Cover the left wheel arm of a floor robot and hold it in place. Datum: robot centre on the floor, X forward, Y left, Z up.

Chassis floor: Z 11. Two posts, 6 across, end at Z 19, at (-49.5, 72) and (48, 86), for 2.9 screws. The chassis' round wall stands 120 from the robot's centre, measured inside, and rises to Z 24; keep clear of it. Tyre: 62 x 14, centred at (-20, 100, 31). Arm: X -37 to 40, Y 63 to 91, up to Z 55.5. Its 6 mm pivot stubs lie in open saddles at X 26, Z 20, and reach Y 59.3 and 94.7; keep them down.

Stop the arm's top at X -32, Z 47.5, against 40 N upward. The arm drops 18 degrees. Its finger, 3.8 thick at Y 77, rises past Z 70 and sweeps X 15 to 36.5 at its tip.

A spring pulls forward with 2.7 N at (-35.5, 77, 68.6). A switch is screwed down at X 8.4, Y 88.3 and 97.8, on Z 60. Loose leads cross above, along Y 67. The arm's motor has two leads of its own, which leave the arm's front end forward at Y 77, Z 34 and 48; let them out. 60,000 a year.

One ABS moulding with 1.6 walls does all these jobs, so the arm needs no separate bearing caps, spring bracket or lead clips.

Two cups slip over the posts and take the screws. The side walls end in arches 6.2 wide over the stubs and close the saddles. Round the tyre an arch of radius 33.5 leaves 2.5 over the tread.

A rib 10.5 deep hangs from the roof as the arm's stop and runs into the inner wall. Even with the 40 N at the arm's outer edge, 25 from that wall, the rib alone sees 40 x 25 / 33 mm³ = 30 MPa, and the roof helps it.

The finger passes a slot 5.2 wide. The spring hangs on a barbed post, 3 x 4.8 at its root: 2.7 N x 9 mm gives about 3.5 MPa, low enough for a lasting load. Two hooks hold the leads. Windows in the roof under barb and hooks let a plain two-part mould form them.

The model, in build123d:

```python
"""Left hood."""

import functools
import math
from build123d import *

WALL, THIN, RIB = 2, 1.6, 1.2
DRAFT, LEAST_DRAFT, LEAD_IN = 1, 0.6, 0.3
SHUT_OFF = 3  # the lean of edges along which a mould's cavity shuts on its core
SHUT_SLOPE = math.tan(math.radians(SHUT_OFF))
THIN_COVE = THIN / 2
RIB_COVE = WALL / 4
BIG_CLEAR = 3.2
BIG_BOSS = 6
SMALL_PILOT = 1.75
SMALL_BOSS = 4.8
SIDES = (1, -1)  # left, right
BODY_R = 137.5
FLOOR = 11
FLANGE_TOP = 24
MODULE = 0.5
WHEEL_D = 62
WHEEL_WIDE = 14
AXLE_X, AXLE_Z, CASE_Y, WHEEL_OUT = -20, WHEEL_D / 2, 77, 23
WORM_TEETH = 28
WORM_D = 6
MOTOR_V = (MODULE * WORM_TEETH + WORM_D) / 2
PIVOT_U, PIVOT_V, PIVOT_D = 46, -11, 6
CASE_TOP = 16.5
STOP_U = -12
HEEL_U, HEEL_V, HEEL_D = -12.5, 1, 4  # a peg on the arm, which lands on the chassis floor when the wheel has dropped by 15
FINGER_U, FINGER_WIDE, FINGER_THICK, FINGER_TOP = 51.5, 5, 3.8, 40
SWITCH_Y, SWITCH_HOLES = 93, 9.5  # subminiature snap switch with a long leaf lever
LIFT_THICK = 6.4
LIFT_HINGE, LIFT_LEVER, LIFT_LEAF, LIFT_WIDE = (7.6, 8), 24.5, 0.3, 3
LIFT_FREE, LIFT_PRESS = 14, 12  # degrees; it switches after 7 +- 2, and the finger presses its tip 2.1 further than that
HOOD_ROOF, HOOD_HALF, HOOD_X0, HOOD_X1, ARCH_IN_R = 58, 15.7, -43, 41.5, 33.5
HOOD_SCREWS, HOOD_FOOT = [(-49.5, 72), (48, 86)], 19
WHEEL_SPRING_D = 6
WHEEL_SPRING_X = -35.5
WHEEL_SPRING_Z = 68.6
POST_LONG, POST_WIDE, POST_BARB = 2.5, 4.8, 2
LANE_Y, LANE_WIDE, LANE_TOP, LANE_HOOKS, LANE_HOOK_WIDE = 67, 7, 66.5, (-22, 4), 5  # leads run under two hooks on each hood


def polar(r, angle, centre=(0, 0)):
    return centre[0] + r * math.cos(math.radians(angle)), centre[1] + r * math.sin(math.radians(angle))


def rect(z, x0, x1, y0, y1, r=0):
    with BuildSketch(Plane.XY.offset(z)) as sketch:
        with Locations(((x0 + x1) / 2, (y0 + y1) / 2)):
            RectangleRounded(abs(x1 - x0), abs(y1 - y0), r) if r else Rectangle(abs(x1 - x0), abs(y1 - y0))
    return sketch.sketch


def rects(z, long, wide, places, r=0):
    with BuildSketch(Plane.XY.offset(z)) as sketch:
        with Locations(*places):
            RectangleRounded(long, wide, r) if r else Rectangle(long, wide)
    return sketch.sketch


def discs(z, d, places=((0, 0),)):
    with BuildSketch(Plane.XY.offset(z)) as sketch:
        with Locations(*places):
            Circle(d / 2)
    return sketch.sketch


def outline(corners, plane=Plane.XZ):
    """A closed outline through corners (u, v), or (u, v, radius) where one is rounded."""
    with BuildSketch(plane) as sketch:
        with BuildLine():
            Polyline([c[:2] for c in corners], close=True)
        make_face()
        for u, v, r in (c for c in corners if len(c) == 3):
            fillet(sketch.vertices().sort_by_distance((u, v, 0))[0], r)
    return Sketch([face if face.normal_at().dot(plane.z_dir) > 0 else -face for face in sketch.sketch.faces()])


def level_edges(shape, z):
    return [edge for edge in shape.edges() if all(abs((edge @ t).Z - z) < 0.001 for t in (0, 0.5, 1))]


def drafted(sketch, amount, taper=DRAFT, mode=Mode.ADD, root=0, end=0):
    """Extrudes a level sketch up or down into the part that is being built; it narrows by taper as it goes.
    root: the radius by which it runs into the face that it starts from. end: the radius of its far edge."""
    solids = []
    for face in sketch.faces():
        near, z = face.outer_wire(), face.center().Z
        far = near.offset_2d(-abs(amount) * math.tan(math.radians(taper)), kind=Kind.INTERSECTION)
        solid = Solid.make_loft([near, far.translate((0, 0, amount))], ruled=True)
        if end:
            solid = solid.fillet(end, level_edges(solid, z + amount))
        if root:
            ground = Solid.extrude(Face(near.offset_2d(2 * root, kind=Kind.INTERSECTION)), (0, 0, -amount))
            solid += ground
            solid = solid.fillet(root, [edge for edge in level_edges(solid, z) if near.distance_to(edge @ 0.5) < root]) - ground
        solids.append(solid)
    return add(solids, mode=mode)


def blade(thick, root, tip, taper):
    """A wall along X between two heights, so thick across Y at its root; it thins by taper toward its tip."""
    half = thick / 2 - abs(tip - root) * math.tan(math.radians(taper))
    with BuildPart() as part:
        extrude(outline([(-thick / 2, root), (thick / 2, root), (half, tip), (-half, tip)], Plane.YZ), BODY_R, both=True)
    return part.part


def rib(corners, thick, way=1):
    """An upright outline (x, z), so thick across Y at its root; it thins by the shut-off's lean upward, or downward (way -1)."""
    heights = sorted((c[1] for c in corners), reverse=way < 0)
    with BuildPart() as part:
        extrude(outline(corners), thick, both=True)
        add(blade(thick, heights[0], heights[-1], SHUT_OFF), mode=Mode.INTERSECT)
    return part.part


def cored(d, places, z, deep, lead=LEAD_IN, taper=LEAST_DRAFT):
    """Moulded holes, d across at their mouth, with a lead-in; seats that grip or run have no taper."""
    r, way = d / 2, math.copysign(1, deep)
    mouth = [(r + lead, z), (r, z + way * lead)] if lead else [(r, z)]
    hole = Solid.revolve(outline([(0, z), *mouth, (r - abs(deep) * math.tan(math.radians(taper)), z + deep), (0, z + deep)]).face(), 360, Axis.Z)
    add([Pos(*p) * hole for p in places], mode=Mode.SUBTRACT)


PIVOT_X, PIVOT_Z = AXLE_X + PIVOT_U, AXLE_Z + PIVOT_V
HEEL = (PIVOT_U - HEEL_U, HEEL_V - PIVOT_V)
DROP = math.degrees(math.atan2(HEEL[1], HEEL[0]) + math.asin((PIVOT_Z - FLOOR - HEEL_D / 2) / math.hypot(*HEEL)))
SWITCH_Z = HOOD_ROOF + WALL
FINGER_DOWN = PIVOT_X + (FINGER_U - PIVOT_U) / math.cos(math.radians(DROP)) - (SWITCH_Z + (LIFT_THICK + LIFT_WIDE) / 2 - PIVOT_Z) * math.tan(math.radians(DROP))
SWITCH_X = FINGER_DOWN - LIFT_HINGE[0] - LIFT_LEAF / 2 - LIFT_LEVER * math.sin(math.radians(LIFT_FREE - LIFT_PRESS))
HOOD_TOP, POST_X, POST_BARB_Z, POST_TOP = HOOD_ROOF + THIN, WHEEL_SPRING_X - POST_LONG, WHEEL_SPRING_Z + 1, AXLE_Z + FINGER_TOP + 0.5
LANE_IN, LANE_OUT, LANE_LIP = LANE_Y - LANE_WIDE / 2, LANE_Y + LANE_WIDE / 2, LANE_TOP - 4
UNDER_BARB = [(POST_X, HOOD_ROOF), (POST_X - 0.14, POST_BARB_Z), (POST_X - POST_BARB, POST_BARB_Z)]
UNDER_HOOK = [(LANE_IN, HOOD_ROOF), (LANE_IN + 0.12, LANE_TOP), (LANE_OUT - 0.06, LANE_TOP), (LANE_OUT, LANE_LIP), (LANE_OUT + RIB, LANE_LIP)]
SWITCH_SCREWS = [(SWITCH_X, SWITCH_Y + s * SWITCH_HOLES / 2) for s in SIDES]


def doorway(x, y, z, r, lean):
    """An upright round arch about (x, z); its flanks run down to the chassis floor and lean by so much."""
    u, v = polar(r, lean)
    foot = u + (v + z - FLOOR) * math.tan(math.radians(lean))
    with BuildSketch(Plane.XZ.offset(-y)) as sketch:
        with BuildLine():
            ThreePointArc((x + u, z + v), (x, z + r), (x - u, z + v))
            Polyline((x - u, z + v), (x - foot, FLOOR), (x + foot, FLOOR), (x + u, z + v))
        make_face()
    return sketch.sketch


def hood_form(grow):
    """The room over one wheel module, grown by so much."""
    y0, y1 = CASE_Y + WHEEL_OUT - WHEEL_WIDE / 2 - 2.4, CASE_Y + WHEEL_OUT + WHEEL_WIDE / 2 + 2.4
    with BuildPart() as arch_room:
        extrude(doorway(AXLE_X, CASE_Y + WHEEL_OUT, AXLE_Z, ARCH_IN_R + grow, 1.5), WHEEL_WIDE, both=True)
        drafted(rect(FLOOR, AXLE_X - 45, AXLE_X + 45, y0 - grow, y1 + grow), 65, mode=Mode.INTERSECT)
        fillet([e for e in arch_room.edges(Select.NEW) if e.center().Z > FLOOR + 1], THIN_COVE + grow)
    with BuildPart() as form:
        drafted(rect(FLOOR, HOOD_X0 - grow, HOOD_X1 + grow, CASE_Y - HOOD_HALF - grow, CASE_Y + HOOD_HALF + grow, 2 + grow), HOOD_ROOF + grow - FLOOR, end=THIN_COVE + grow)
        add(arch_room.part)
        fillet([e for e in form.edges(Select.NEW) if e.center().Z > FLOOR + 1], THIN_COVE + THIN - grow)
    return form.part


def hood_hooks(post, hook):
    """The spring's post and the two hooks for the leads, from their outlines."""
    return [Pos(0, CASE_Y) * rib(post, POST_WIDE), *[Pos(x, 0) * Rot(0, 0, 90) * rib(hook, LANE_HOOK_WIDE) for x in LANE_HOOKS]]


def hood_openings():
    """Notches for the chassis wall, over the pivot stubs and for the motor's leads, and windows under the barb and the hooks. All widen downward."""
    with BuildPart() as notches:
        extrude(doorway(PIVOT_X, CASE_Y, PIVOT_Z, PIVOT_D / 2 + 0.1, SHUT_OFF), HOOD_HALF + 3, both=True)
        add(Pos(0, CASE_Y) * blade(2 * (HOOD_HALF + 2.5), FLOOR, HOOD_ROOF, SHUT_OFF), mode=Mode.INTERSECT)
        drafted(rect(FLOOR, AXLE_X - 38, AXLE_X - 22.5, CASE_Y + WHEEL_OUT + 1.5, CASE_Y + WHEEL_OUT + 14), FLANGE_TOP + 0.3 - FLOOR, taper=SHUT_OFF)
        drafted(rect(FLOOR, HOOD_X1 - 4, HOOD_X1 + 3.5, CASE_Y - 12.8, CASE_Y + 4.4), AXLE_Z + MOTOR_V + 11 - FLOOR, taper=SHUT_OFF)
    barb = UNDER_BARB + [(POST_X - POST_BARB - (POST_BARB_Z - HOOD_ROOF) * SHUT_SLOPE, HOOD_ROOF)]
    hook = UNDER_HOOK + [(LANE_OUT + RIB + (LANE_LIP - HOOD_ROOF) * SHUT_SLOPE, HOOD_ROOF)]
    return [notches.part, *hood_hooks(barb, hook)]


@functools.cache
def make_left_hood():
    with BuildPart() as boss:  # the outer one stands on the wheel arch
        drafted(discs(AXLE_Z, SMALL_BOSS + 0.6, SWITCH_SCREWS[:1]), SWITCH_Z - AXLE_Z, taper=LEAST_DRAFT)
        add(hood_form(THIN / 2), mode=Mode.SUBTRACT)
    with BuildPart() as hood:
        add(hood_form(THIN))
        drafted(discs(FLOOR, 10.2, HOOD_SCREWS), HOOD_FOOT + THIN - FLOOR)
        drafted(rects(FLOOR, 4, 8.6, [(x - math.copysign(4, x), y) for x, y in HOOD_SCREWS]), HOOD_FOOT + THIN - FLOOR)
        add(hood_form(0), mode=Mode.SUBTRACT)
        cored(BIG_BOSS + 0.6, HOOD_SCREWS, FLOOR, HOOD_FOOT - FLOOR, lead=RIB_COVE, taper=DRAFT)
        extrude(discs(HOOD_FOOT, BIG_CLEAR, HOOD_SCREWS), THIN, mode=Mode.SUBTRACT)
        # Under the roof the upper stop; on it the lift switch's bosses, the spring's post and the hooks for the leads
        drafted(rect(HOOD_ROOF, AXLE_X + STOP_U - 1, AXLE_X + STOP_U + 1, CASE_Y - HOOD_HALF + 0.2, CASE_Y + 12.5), AXLE_Z + CASE_TOP - HOOD_ROOF, root=RIB_COVE)
        drafted(discs(HOOD_ROOF, SMALL_BOSS, SWITCH_SCREWS[1:]), -6)
        extrude(discs(HOOD_TOP, SMALL_BOSS, SWITCH_SCREWS[1:]), SWITCH_Z - HOOD_TOP)
        add(boss.part)
        cored(SMALL_PILOT, SWITCH_SCREWS, SWITCH_Z, -7.2)
        shoulder = WHEEL_SPRING_Z - WHEEL_SPRING_D / 2 - 0.1
        post = UNDER_BARB + [(POST_X - POST_BARB + 1, POST_TOP), (WHEEL_SPRING_X - 0.1, POST_TOP), (WHEEL_SPRING_X, shoulder), (WHEEL_SPRING_X + 0.5, HOOD_ROOF)]
        hook = UNDER_HOOK + [(LANE_OUT + RIB - 0.08, LANE_TOP + THIN), (LANE_IN - THIN + 0.2, LANE_TOP + THIN), (LANE_IN - THIN, HOOD_ROOF)]
        add(hood_hooks(post, hook))
        add(hood_openings(), mode=Mode.SUBTRACT)
        extrude(rect(HOOD_ROOF, FINGER_DOWN - 1, AXLE_X + FINGER_U + FINGER_WIDE + 1, CASE_Y - FINGER_THICK / 2 - 0.7, CASE_Y + FINGER_THICK / 2 + 0.7, 1), THIN, mode=Mode.SUBTRACT)
    return hood.part


result = make_left_hood()
```
